Two batteries stand side by side in a field rover, 13.5 kg each, with a gap of 31 mm between them. A plate across both holds them down, pulled by two upright M6 rods that rise from the floor in the middle of the gap.

This part goes round a rod. It has to keep the batteries from sliding together on slopes, and to stop the plate at the right height however hard the nut is tightened.

Heights from the floor:
- the batteries stand on 3 mm mats and are 170 mm high;
- foam pads on top of them, 8 mm thick when free, must be squeezed to 6 mm.

The nut may pull with 3 kN. The part must lift out by hand from above, so that the batteries can be shifted inboard when they are changed. The bay is damp at times. Four a year.

The stack adds up to 3 + 170 + 6 = 179 mm, and that is the length. The plate lands on the pillar just as the pads reach their 6 mm, and more torque on the nut only loads the pillar.

A rectangular tube does both jobs with one saw cut at each end. Its 30 mm side fills the 31 mm gap, so the batteries can close up by no more than a millimetre, and its other side is only 15 mm. A round tube that filled the gap would touch each battery along a line; this one offers a flat.

With 2 mm walls the section is 164 mm², and 3 kN gives 18 MPa. The inside, 26 x 11 mm, drops easily over an M6 rod, and nothing fixes the tube, so it lifts out once the plate is off. 6063-T6 stands the damp. The ends are tumbled to take off the saw's burr.

The part in CadQuery (millimetres):

```python
"""Battery pillar. A loose tube over a tie rod: it keeps the batteries apart and sets the clamp's height."""

import cadquery as cq

WALL = 3
TUB_Z = 75  # ground clearance
FLOOR_Z = TUB_Z + WALL
BATTERY = (165, 197, 170)
MAT_T = 3
BATTERY_TOP = FLOOR_Z + MAT_T + BATTERY[2]
PAD_GAP = 6
CLAMP_Z = BATTERY_TOP + PAD_GAP
PILLAR = (30, 15)
PILLAR_WALL = 2
PILLAR_L = CLAMP_Z - FLOOR_Z

pillar = (
    cq.Workplane("XY")
    .rect(*PILLAR)
    .rect(PILLAR[0] - 2 * PILLAR_WALL, PILLAR[1] - 2 * PILLAR_WALL)
    .extrude(PILLAR_L)
)

result = pillar
```
